The elbow shaft of an underwater arm must stay still in the forearm while other links turn on it. Friction in their bushes tries to turn it with up to 100 Nm. The 35 mm stainless shaft comes through a 15 mm anodised aluminium side plate and ends in a 26 mm square, made 0.04 mm under size for play, 8 mm long, with 3.2 mm corners, standing outside the plate. A 44 mm cap is screwed on the shaft's end. Design the piece that locks shaft to plate, both against turning and endwise. The plate is flat and free for 100 mm from the shaft's axis toward the forearm's front. It works in sea water, with a zinc anode on the forearm, and 12 a year are enough.

A flat plate with a square hole does both jobs. The square stops the shaft turning, and the plate is trapped between the shaft's round shoulder and the cap, which stops it moving endwise. It is 8 mm thick, the length of the square.

I mill it from phosphor bronze, which stands sea water and doesn't gall on the stainless square. But bronze makes sea water eat the aluminium side plate wherever the anodising is broken, as at the screws. So the forearm's zinc anode must have metal contact with this plate: check it with a meter once the forearm is screwed together.

Round the shaft it has a radius of 21.5 mm, just inside the cap's edge. From there it widens to 64 mm and tapers to a rounded tail, 92 mm from the axis. Two M6 screws hold the tail, 42 and 70 mm out. At their mean distance of 56 mm, 100 Nm becomes 1.8 kN, little for two M6. A 2 mm recess seats their heads and leaves 6 mm of bronze under them.

The part in build123d (millimetres):

```python
"""Pivot keeper."""

import math
from build123d import *

X, Y, Z = Vector(1, 0, 0), Vector(0, 1, 0), Vector(0, 0, 1)
CUT = Mode.SUBTRACT


def grid(us, vs):
    return [(u, v) for u in us for v in vs]


CLEARANCE = {3: 3.4, 4: 4.5, 5: 5.5, 6: 6.6, 8: 8.5, 10: 10.5}
PIVOT_CAP = 44
KEEPER_SUNK = 2
PIVOT_KEEPER_SCREWS, PIVOT_KEEPER_THICK = grid((-70, -42), (0,)), 8
PIVOT_SQUARE, PIVOT_SQUARE_R = 26, 3.2  # on the shaft's end, under its cap


def outline(corners):
    """A face, anticlockwise through sharp corners (x, y) and round arcs (centre x, centre y, radius); a hollow arc has a negative radius."""
    rounds = [(Vector(c[0], c[1]), c[2] if len(c) > 2 else 0) for c in corners]
    straights = []
    for (a, ra), (b, rb) in zip(rounds, rounds[1:] + rounds[:1]):
        way = (b - a).normalized().rotate(Axis.Z, math.degrees(math.asin((ra - rb) / (b - a).length)))
        out = Vector(way.Y, -way.X)
        straights.append((a + out * ra, b + out * rb, way))
    with BuildSketch(mode=Mode.PRIVATE) as sketch:
        with BuildLine():
            for (start, end, way), (onward, _, _) in zip(straights, straights[1:] + straights[:1]):
                Line(start, end)
                if (onward - end).length > 1e-6:
                    TangentArc(end, onward, tangent=way)
        make_face()
    return sketch.sketch


def oblong(u0, u1, v0, v1, r=0):
    return outline([(u1 - r, v0 + r, r), (u1 - r, v1 - r, r), (u0 + r, v1 - r, r), (u0 + r, v0 + r, r)])


def centred(length, width, r=0, at=(0, 0)):
    return oblong(at[0] - length / 2, at[0] + length / 2, at[1] - width / 2, at[1] + width / 2, r)


def along_z(sketch, start, end, mode=Mode.ADD):
    extrude(Plane.XY.offset(start) * sketch, end - start, dir=Z, mode=mode)


def half_section(profile):
    """(radius, z) round a turned piece, from its corners (diameter, z) or (diameter, z, chamfer)."""
    corners, points = [Vector(c[0] / 2, c[1]) for c in profile], []
    for k, corner in enumerate(corners):
        neighbours = corners[k - 1], corners[(k + 1) % len(corners)]
        points += [corner + (n - corner).normalized() * profile[k][2] for n in neighbours] if len(profile[k]) > 2 else [corner]
    return [(p.X, p.Y) for p in points]


def turned(profile, mode=Mode.ADD):
    return revolve(Plane.XZ * outline(half_section(profile)), Axis.Z, mode=mode)


def on(normal, level, spots, at=(0, 0)):
    """Places on the face that looks along normal and lies at that coordinate; spots are in the other two coordinates."""
    axis = [abs(v) for v in normal].index(1)
    return [Plane((*flat[:axis], level, *flat[axis:]), x_dir=Y if axis == 0 else X, z_dir=normal).location
            for flat in ((u + at[0], v + at[1]) for u, v in spots)]


def bore(places, steps):
    """Cuts a stepped hole of (diameter, depth) under each place."""
    cutter = turned([(0, -steps[-1][1]), *[(d, -depth) for d, depth in reversed(steps)], (0, -steps[0][1])], Mode.PRIVATE)
    add([place * cutter for place in places], mode=CUT)


def hole(places, d, depth):
    bore(places, [(d, 0), (d, depth)])


def rim(part, axis, end):
    return part.faces().sort_by(axis)[end].outer_wire().edges()


with BuildPart() as part:
    along_z(outline([(-79, 0, 13), (-8, -26, 6), (2.6, -26, -4.5), (0, 0, PIVOT_CAP / 2 - 0.5), (2.6, 26, -4.5), (-8, 26, 6)]), 0, PIVOT_KEEPER_THICK)
    chamfer(rim(part, Axis.Z, -1), 1)
    along_z(centred(PIVOT_SQUARE, PIVOT_SQUARE, PIVOT_SQUARE_R), 0, PIVOT_KEEPER_THICK, CUT)
    along_z(outline([(*PIVOT_KEEPER_SCREWS[0], 8.5), (*PIVOT_KEEPER_SCREWS[1], 12)]), PIVOT_KEEPER_THICK - KEEPER_SUNK, PIVOT_KEEPER_THICK, CUT)
    hole(on(Z, PIVOT_KEEPER_THICK, PIVOT_KEEPER_SCREWS), CLEARANCE[6], PIVOT_KEEPER_THICK)

result = part.part
```
